One pole's vertical bar in an indoor panel board, 230 V and 200 A. Heights are from the link's bolt; depths are from the tops of the insulating posts.

- Posts: two, M5, 85 and 482 mm below the bolt.
- Front link: 20 wide, 5 thick, M6 bolt, its back at depth 39. It feeds in all the current.
- Rear link, of the other pole: crosses behind that bolt, its front face at depth 0. The M6 bolt, 24 long with its head and with a washer on its shank, must enter between the two from behind.
- Branch risers: ten on the front face at 36 pitch, the first 134 below the bolt. Each has an M4 bolt and, 6.5 to its right, a locating peg 2 in diameter and 1 high.
- The other pole's bar is parallel, its centre 36 to the left and its near edge 26. Keep at least 6 mm of air.
- Fault: 17 kA peak pushes the bars apart, 637 N between the posts.
- 1,000 a year.

This bar has to pass 200 A from a link at the front to ten risers further back, and stay straight in a fault. I cut it from 20 x 5 half-hard copper flat, crank it on a bender and drill it in a jig; a thousand a year needs no die.

The section gives 200 / 100 = 2 A/mm², and 2.8 beside the upper post's 5.5 mm hole. The width lies in the direction of the fault force: 637 N x 397 mm / 8 = 31.6 N m, or about 100 MPa at a riser's holes. It leaves 16 mm of air to the other bar.

The top steps forward by 34 mm, which puts the front face against the link and leaves 10 mm beyond the bolt's 24 for getting it in. The ramp is at 45 degrees, with inside radii of 5, one thickness. It ends 13.9 below the bolt, so the 20 mm link lies on flat copper.

Riser holes are a close 4.1 mm. The peg holes are blind, 2.1 wide and 1.5 deep.

The model, in CadQuery:

```python
"""Right busbar. Its top end is cranked forward, over the rear link."""

from math import radians, tan
import cadquery as cq

CROSS_ZS = (111, 508)
BAR_WIDTH, BAR_THICK, BAR_BEND = 20, 5, 5
BUS_END_Z = 93
LINK_Z, CRANK = 593, 34
BUS_RAMP, BUS_KNEE = 45, 16  # degrees; from the link's bolt to the upper bend
FINGERS, POLE_PITCH, FINGER_Z = 20, 18, 135
BUS_BOLT_HOLE = 4.1
PEG_HOLE = 2.1
PEG_HOLE_DEPTH = 1.5
FOOT_PEG = 6.5
DRILL_POINT = 0.3  # of 118 degrees, in diameters
CLEAR = {3: 3.4, 5: 5.5, 6: 6.6}


def run(rise, angle):
    """Level length of a ramp."""
    return rise / tan(radians(angle))


FINGER_ZS = [FINGER_Z + k * POLE_PITCH for k in range(FINGERS)]
FINGER_SIDES = [(-1) ** k for k in range(FINGERS)]  # the lowest stands on the right bar
RIGHT_BUSBAR_PATH = [(BUS_END_Z - LINK_Z, 0), (-BUS_KNEE - run(CRANK, BUS_RAMP), 0), (-BUS_KNEE, CRANK), (BAR_WIDTH / 2, CRANK)]


def riser_places(side, offset=0):
    """On the busbar of that side, from the link's bolt; offset is away from the cabinet's centre line."""
    return [(side * offset, z - LINK_Z) for z, s in zip(FINGER_ZS, FINGER_SIDES) if s == side]


def edge_at(point):
    """Selects the bend edge through a point of the section."""
    return cq.selectors.NearestToPointSelector((0, *point))


side = 1

# The upper face of the bar, whose corners lie on the bisectors of the bends
start, knee, crest, end = RIGHT_BUSBAR_PATH
shift = BAR_THICK * tan(radians(BUS_RAMP / 2))
upper_start = (start[0], start[1] + BAR_THICK)
upper_knee = (knee[0] - shift, knee[1] + BAR_THICK)
upper_crest = (crest[0] - shift, crest[1] + BAR_THICK)
upper_end = (end[0], end[1] + BAR_THICK)

bar = (
    cq.Workplane("YZ")
    .polyline([start, knee, crest, end, upper_end, upper_crest, upper_knee, upper_start])
    .close()
    .extrude(BAR_WIDTH / 2, both=True)
    .edges(edge_at(upper_knee) + edge_at(crest))
    .fillet(BAR_BEND)
    .edges(edge_at(knee) + edge_at(upper_crest))
    .fillet(BAR_BEND + BAR_THICK)
)

bar = (
    bar.copyWorkplane(cq.Workplane("XY", origin=(0, 0, CRANK + BAR_THICK)))
    .pushPoints([(0, 0)])
    .hole(CLEAR[6])
    .pushPoints([(0, z - LINK_Z) for z in CROSS_ZS])
    .hole(CLEAR[5])
    .pushPoints(riser_places(side))
    .hole(BUS_BOLT_HOLE)
)

# Blind peg holes, with the drill's point at the bottom
drill = (
    cq.Workplane("XZ")
    .polyline([
        (0, 0),
        (PEG_HOLE / 2, 0),
        (PEG_HOLE / 2, -PEG_HOLE_DEPTH),
        (0, -PEG_HOLE_DEPTH - DRILL_POINT * PEG_HOLE),
    ])
    .close()
    .revolve(360, (0, 0), (0, 1))
    .val()
)
peg_holes = (
    cq.Workplane("XY", origin=(0, 0, BAR_THICK))
    .pushPoints(riser_places(side, FOOT_PEG))
    .eachpoint(lambda loc: drill.moved(loc), True)
)

result = bar.cut(peg_holes)
```
